The robot's door turns on a level shaft in its head. Two identical blocks carry it, one near each end, 4,000 a year in all.

Datum: the shaft's axis and the inboard face of the ball bearing. The bearing is a 6900: 10 × 22 × 6 mm. A shoulder of the shaft bears on its inner ring from inboard, so the block must hold the outer ring from outboard. There a 12 mm spacer tube also bears on the inner ring and turns with it.

The block stands on a 3 mm plate whose top lies 27 mm below the axis. M4 screws come up through it, 15 mm before and behind the axis, 5 mm outboard of the datum. A slot in the plate begins 18.5 mm outboard of the datum. The cover is 20 mm above the axis and falls by 9° toward the front.

A belt pulls level, across the shaft. With the door's weight, each block takes about 60 N.

What matters is a true bearing seat at a set height over the foot. Milling from 6061 bar gives both, and at this number no casting tool pays.

The seat is 21.98 mm across for the 22 mm ring, a light press, and 6 mm deep with a small lead. It opens inboard. Behind it a 19.5 mm bore leaves a shoulder of 1.2 mm, which stops the outer ring only; the turning spacer passes with 3.7 mm to spare all round.

The block is 10 mm thick, 8.5 mm short of the plate's slot. Above the axis it reaches 15 mm, which leaves 4 mm of metal over the bearing and stays under the cover.

The belt tries to tip the block along its 42 mm foot. With screws 30 mm apart, 60 × 27 / 30 = 54 N falls on one of them, little for an M4 thread 9 mm deep.

CAD program (FreeCAD, mm):

```python
"""Bearing block. The seat opens toward +z; its foot lies toward -y."""

import FreeCAD as App
import Part
from FreeCAD import Vector

ROOF_Z = 880
ROOF_T = 3
ROOF_TOP = ROOF_Z + ROOF_T
HINGE_Z = 910
BEARING_SIZE = (10, 22, 6)
BEARING_SEAT = 21.98
BLOCK_T, BLOCK_W, BLOCK_OVER, BLOCK_HOLES = 10, 42, 15, 30
TAP_DRILL = {3: 2.5, 4: 3.3, 5: 4.2, 6: 5}
SIDES = (-1, 1)


def rod(at, along, d, length):
    return Part.makeCylinder(d / 2, length, Vector(*at), Vector(*along))


BLOCK_FOOT, BLOCK_BORE, BLOCK_TAPPED = HINGE_Z - ROOF_TOP, 19.5, 9

block = Part.makeBox(BLOCK_W, BLOCK_OVER + BLOCK_FOOT, BLOCK_T, Vector(-BLOCK_W / 2, -BLOCK_FOOT, -BLOCK_T))
corners = [
    e for e in block.Edges
    if e.BoundBox.ZLength > BLOCK_T / 2 and abs(e.CenterOfMass.y - BLOCK_OVER) < 0.01
]
block = block.makeFillet(12, corners)

cuts = [
    rod((0, 0, -BLOCK_T - 1), (0, 0, 1), BLOCK_BORE, BLOCK_T + 2),
    rod((0, 0, -BEARING_SIZE[2]), (0, 0, 1), BEARING_SEAT, BEARING_SIZE[2]),
    Part.makeCone(BEARING_SEAT / 2, BEARING_SEAT / 2 + 0.4, 0.4, Vector(0, 0, -0.4)),
]
for s in SIDES:
    foot = (s * BLOCK_HOLES / 2, -BLOCK_FOOT, -BLOCK_T / 2)
    cuts.append(rod(foot, (0, 1, 0), 4, BLOCK_TAPPED))
    cuts.append(rod(foot, (0, 1, 0), TAP_DRILL[4], BLOCK_TAPPED + 3))
for c in cuts:
    block = block.cut(c)

result = block.removeSplitter()
Part.show(result)
```
